- Catches the hinged torso of an animatronic figure when its drive rod is off. There is one stop each side.
- Datum: the torso's cross axis. The stop stands on a fixed upright steel pipe of 26.9 diameter behind the axis, about 100 mm below it.
- It meets a moving pipe of the same size, in the same fore-and-aft plane. At contact the facing surfaces are 65 mm apart and the pipes lean 6° to each other.
- Load: 2.7 kN along the stop, with a person leaning on the head.
- The left stop also carries a service screw's bracket on its outer side. The screw's axis is 30 mm from the stop's middle plane and pushes 2.3 kN fore and aft. The bracket needs a flat side 28 mm high.
- 60 a year; outdoors, under a skin.

The stop is a strut pressed end-on, so 2.7 kN alone would allow a thin plate: over a nose 28 mm high and 12.7 thick it is under 8 MPa. The service screw sets the thickness. Its 2.3 kN acts 30 mm to the side and bends the plate with 69 N m. Behind the bracket, where the plate is about 35 mm high, 12.7 mm gives some 75 MPa; 6.35 mm would give four times that and yield.

I cut it from mild steel plate by laser and weld it to the fixed pipe. The nose is round, with a radius of 14 mm, so it meets the leaning pipe on a curve and not on a corner. From there the plate widens to 50 mm at the root, which spreads the push along the pipe and lengthens the weld. The overall length is 65 mm, the gap at contact. Left and right are the same piece.

The model, in build123d:

```python
"""Nod stop, lying flat. The origin is the centre of its round nose, not the torso's axis; x runs aft to the fixed pipe, z across the torso."""

from build123d import *

PIPE_20 = (26.9, 2.6)
THICK = 7.94
STOUT = 12.7
PIPE_R = PIPE_20[0] / 2
SEAM = 0.05
NOD_AT, HIP_LEAN = (-35, 1245), 5
TRUNK_LEAN = 8
WAIST_U = -62
SWING_ARM_WIDTH = 50
NOD_STOP, NOD_STOP_V = 9, -100  # without its rod the torso drops this many degrees, onto two lugs at this height
LUG_R = 14
LEAD_IN = 0.5
BLOCK_HEIGHT = 36.5
X = Vector(1, 0, 0)
Z = Vector(0, 0, 1)


def leaning(origin, lean):
    """A section's frame, nose up by lean."""
    return Plane((origin[0], 0, origin[1]), x_dir=X.rotate(Axis.Y, lean), z_dir=Z.rotate(Axis.Y, lean))


HIP = leaning(NOD_AT, HIP_LEAN)


def at(frame, u, y, v):
    return frame.origin + frame.x_dir * u + frame.y_dir * y + frame.z_dir * v


HIP_FRONT_U = BLOCK_HEIGHT + THICK / 2
STOP_NOSE = at(leaning(NOD_AT, TRUNK_LEAN - NOD_STOP), WAIST_U + PIPE_R + LUG_R, 0, NOD_STOP_V)


def nosed_plate(radius, reach, thickness, hole=None, root=None, seat=False):
    """A plate under z = 0: a round nose, with a hole if one is given, and a square root at x = reach."""
    root = root or radius
    with BuildPart() as plate:
        with BuildSketch():
            with BuildLine():
                CenterArc((0, 0), radius, 90, 180)
                Polyline((0, -radius), (reach, -root), (reach, root), (0, radius))
            make_face()
        extrude(amount=-thickness)
        if seat:
            CounterSinkHole(hole / 2, hole / 2 + LEAD_IN, counter_sink_angle=90)
        elif hole:
            Hole(hole / 2)
    return plate.part


reach = HIP_FRONT_U - PIPE_R - SEAM - HIP.to_local_coords(STOP_NOSE).X

result = nosed_plate(LUG_R, reach, STOUT, root=SWING_ARM_WIDTH / 2)
```
